A robot's base swivel ends in a last-resort absorber, used up in one crash and then replaced. Positions are from the solid end wall that it pushes against.
- A sliding steel block strikes its free end. Where the block touches first, it is 100 mm from the wall, with its face 13° out of square.
- Take 4.8 kJ within 65 mm of travel.
- Stay whole when the motor merely pushes, at 22 kN.
- It lies in a milled slot 58 mm wide. The floor carries it for the first 16 mm, then drops by 6 mm.
- An M6 thread stands in the floor, 8 mm from the wall.
- Nothing may rise more than 44 mm above the floor, where a casting sweeps past.
- Indoor use; 800 a year.

The energy comes once, so metal that folds suits better than a spring, which would throw the arm back. 4.8 kJ over 60 mm asks a mean 80 kN.

I take standard S235 pipe, 33.7 × 3.2 mm, sawn to 100 mm. Its section is 307 mm², or 264 mm² at the screw hole, so the motor's 22 kN gives 83 MPa there. The crooked block bears on one edge, some 13 mm off the axis, which adds 134 MPa at a section modulus of 2140 mm³. That makes 217 MPa, under the 235 at which S235 yields, so the tube stays whole but for a dent of about 2 mm in the edge that is touched first. The folding force is an estimate, and the crooked first touch makes a crash trial necessary.

One 6.6 mm hole goes through both walls, 8 mm from the end, for an M6 screw that only keeps the tube in place; the wall takes the thrust. With a 6 mm screw head it stands 39.7 mm high, under the 44 allowed. The lower floor beyond the first 16 mm gives the folds room. Sawing and one drilling jig are all the tooling it needs, and zinc keeps off rust while it waits.

The part in OpenSCAD (millimetres):

```openscad
// Crush tube. Its end at the wall is z = 0; in the slot it lies with +X up.

$fn = 96;
eps = 0.01;

CLEAR = 6.6;  // M6

CRUSH_D = 33.7;
CRUSH_WALL = 3.2;
CRUSH_L = 100;
SADDLE_L = 16;

module ring(d0, d1, z0, z1) {
    translate([0, 0, z0])
        difference() {
            cylinder(d = d1, h = z1 - z0);
            translate([0, 0, -eps])
                cylinder(d = d0, h = z1 - z0 + 2 * eps);
        }
}

module screw() {
    translate([0, 0, SADDLE_L / 2])
        rotate([0, 90, 0])
            cylinder(d = CLEAR, h = CRUSH_D + 2, center = true);
}

difference() {
    ring(CRUSH_D - 2 * CRUSH_WALL, CRUSH_D, 0, CRUSH_L);
    screw();
}
```
